This cover closes the back of a robot's elbow, to IP67, over a 13 mm cable bundle that stands about 7 mm proud of the opening and shifts as the forearm turns. The seat is a flat face 126 mm long and 94 mm wide with 8 mm corners, leaning 8.2° from the vertical so that its lower end lies further back; from the middle of its top edge, M4 threads 8 mm deep lie 8 and 118 mm down and 39 mm to either side, and a 4 mm wide gasket, 0.5 mm thick when squeezed, runs round the edge. The elbow swings about a cross axis 54.4 mm down from that datum and 50.3 mm inside the face, within a fork whose wall is 104 mm from the axis at mid-width and 88 mm at 60 mm to either side; 2,000 are needed a year.

The cables need free depth, while the fork limits how far the cover may stand out. A deep shell with sloping sides suits both and draws from a die, so it is die-cast in A380, with the rim faced, the holes drilled and the outside painted.

The cover rises to about 28 mm off its seat. With a 2.5 mm wall there, some 17 mm stays free over the bundle where it stands proudest. The crown is turned back by the seat's 8.2°, so it stands upright when the forearm is level. The lower end slopes in from the rim, which keeps the farthest point about 93 mm from the swing axis and roughly 7 mm clear of the fork.

The rim face is 4.5 mm wide for the gasket. Four corner wells run out at the sides and hold the screw heads 3.5 mm above the rim, so M4 x 10 screws get 6 mm of thread.

The part in CadQuery (millimetres):

```python
"""Elbow cover, lying with its rim on z = 0 and its outside up; x runs down the seat from the middle of its top edge."""

import math
import cadquery as cq

GASKET_GAP = 0.5
CLEARANCE = 4.5
DOME = [(0, 0), (0.06, 0.27), (0.19, 0.53), (0.37, 0.74), (0.58, 0.89), (0.8, 0.97), (1, 1)]
DOME_WALL = [(4.5, 0), (4.1, 0.5), (3.3, 1.3), (2.2, 2), (1.2, 2.4), (0.6, 2.5), (0.3, 2.5)]  # inward and down at each row
SCREW_WELL, WELL_BOSS = 8.2, 12.4
ELBOW_Y = 47
ELBOW_EDGE = 8
ELBOW_REAR, ELBOW_REAR_LEAN = 42, 8.2  # at the top
ELBOW_LENGTH = 126
ELBOW_CROWN_X = 80
ELBOW_CROWN = (70, 110, 26)
ELBOW_SEAT = 3.5  # under the screw heads
ELBOW_SCREWS = [(8, -39), (8, 39), (118, -39), (118, 39)]


def polar(radius, angle):
    return radius * math.cos(math.radians(angle)), radius * math.sin(math.radians(angle))


def rise(length, angle):
    return length * math.tan(math.radians(angle))


def corners(x0, x1, y0, y1, r):
    """The circles of a rectangle with round corners."""
    return [(x0 + r, y0 + r, r), (x1 - r, y0 + r, r), (x1 - r, y1 - r, r), (x0 + r, y1 - r, r)]


def tangents(circles):
    """For each circle of an anticlockwise outline: the angles of the normals where the outline meets and leaves it."""
    leave = [
        math.degrees(math.atan2(b[1] - a[1], b[0] - a[0]) - math.acos((a[2] - b[2]) / math.dist(a[:2], b[:2])))
        for a, b in zip(circles, circles[1:] + circles[:1])
    ]
    return [(first, first + (last - first) % 360) for first, last in zip(leave[-1:] + leave, leave)]


def outline(circles, grow=0):
    """The wire around a chain of circles and their tangents, grown all round."""
    arcs = []
    for (x, y, r), (first, last) in zip(circles, tangents(circles)):
        normals = [polar(r + grow, a) for a in (first, (first + last) / 2, last)]
        arcs.append([(x + dx, y + dy) for dx, dy in normals])
    path = cq.Workplane("XY").moveTo(*arcs[0][0])
    for arc, after in zip(arcs, arcs[1:] + arcs[:1]):
        path = path.threePointArc(arc[1], arc[2]).lineTo(*after[0])
    return path.wire().val()


def blend(first, second, share):
    return tuple(a + (b - a) * share for a, b in zip(first, second))


def dome(rim, crown, high, tilt=0, ramp=(), inside=False):
    """A cover's outside, or the room under it; the corners in ramp rise more gently."""
    sections = []
    for (share, up), (inward, down) in zip(DOME, DOME_WALL if inside else [(0, 0)] * len(DOME)):
        circles = [blend(*pair, (2 * share + up) / 3 if k in ramp else share) for k, pair in enumerate(zip(rim, crown))]
        place = cq.Location((0, 0, high * up - down), (0, tilt * up, 0))
        sections.append(outline(circles, -inward).moved(place))
    return cq.Workplane(obj=cq.Solid.makeLoft(sections))


def cut_corner_wells(body, d, z, angle=2):
    """Cuts wells that run out at the corners of a square cover."""
    middle = (ELBOW_LENGTH / 2, 0)
    for screw in ELBOW_SCREWS:
        spans = [
            sorted((v - math.copysign(d / 2, v - centre), v + math.copysign(20, v - centre)))
            for v, centre in zip(screw, middle)
        ]
        circles = corners(*spans[0], *spans[1], d / 2)
        bottom = outline(circles).moved(cq.Location((0, 0, z)))
        top = outline(circles, rise(40, angle)).moved(cq.Location((0, 0, z + 40)))
        body = body.cut(cq.Workplane(obj=cq.Solid.makeLoft([bottom, top], True)))
    return body


ELBOW_RIM = corners(0.3, ELBOW_LENGTH - 0.3, -ELBOW_Y, ELBOW_Y, ELBOW_EDGE)
ELBOW_SHAPE = (
    ELBOW_RIM,
    corners(*ELBOW_CROWN[:2], -ELBOW_CROWN[2], ELBOW_CROWN[2], 16),
    ELBOW_CROWN_X - ELBOW_REAR - GASKET_GAP,
    ELBOW_REAR_LEAN,
    (0, 3),
)


def make_elbow_cover():
    outer = cut_corner_wells(dome(*ELBOW_SHAPE), SCREW_WELL, ELBOW_SEAT)
    room = cut_corner_wells(dome(*ELBOW_SHAPE, inside=True), WELL_BOSS, 0)
    holes = cq.Workplane("XY").pushPoints(ELBOW_SCREWS).circle(CLEARANCE / 2).extrude(ELBOW_SEAT + 0.01)
    return outer.cut(room).cut(holes)


result = make_elbow_cover()
```
